A docked robot takes 15 A at 36 V through two of these contacts, 400 a year. A sprung pad, 10 mm in diameter, presses on the outer face with 20 N and may land 6 mm off centre. The contact passes through a 12.1 mm hole in an 8 mm plastic plate, must keep rain from following it inside, and hands the current to a cable with an M5 ring terminal. The joint must not loosen as the plastic creeps.

I turn it from free-cutting brass and plate it with nickel against weather. The head is 26 mm wide and 3 mm thick. Its 1 mm chamfer leaves a flat of 12 mm radius, while a pad 6 mm off centre reaches to 11.

An O-ring of 1.5 mm cord lies in a groove 2 mm wide with a 9.7 mm floor, so the hole squeezes it to 1.2 mm.

The shank is M12 x 1. A 6 mm nut on a 2.5 mm washer clamps the plate, which takes 16.5 mm with the plate itself. I make the shank 19 mm long, so its end stands 2.5 mm beyond the nut. The terminal is screwed to that end, into an M5 thread 10 mm deep. That joint is metal on metal, and creep in the plastic can't slacken it.

The model, in CadQuery:

```python
"""Charge contact."""

import cadquery as cq

CONTACT_D = 12
CONTACT_L = 19
CONTACT_GROOVE = (4.85, -5, -3)
PITCH = {2: 0.4, 3: 0.5, 4: 0.7, 5: 0.8, 6: 1, 8: 1.25}


def tap(body, face, m, deep):
    """A blind tapped hole in the middle of a face, with its drill going three pitches deeper."""
    return (
        body.faces(face).workplane(origin=(0, 0, 0)).hole(round(m - PITCH[m], 1), deep + 3 * PITCH[m])
        .faces(face).workplane(origin=(0, 0, 0)).hole(m, deep)
    )


head = cq.Workplane("XY").circle(13).extrude(3).faces(">Z").edges().chamfer(1)
shank = cq.Workplane("XY").circle(CONTACT_D / 2).extrude(-CONTACT_L).faces("<Z").edges().chamfer(0.7)

groove_r, groove_z0, groove_z1 = CONTACT_GROOVE
groove = (
    cq.Workplane("XY")
    .workplane(offset=groove_z0)
    .circle(CONTACT_D)
    .circle(groove_r)
    .extrude(groove_z1 - groove_z0)
)

result = tap(head.union(shank).cut(groove), "<Z", 5, 10)
```
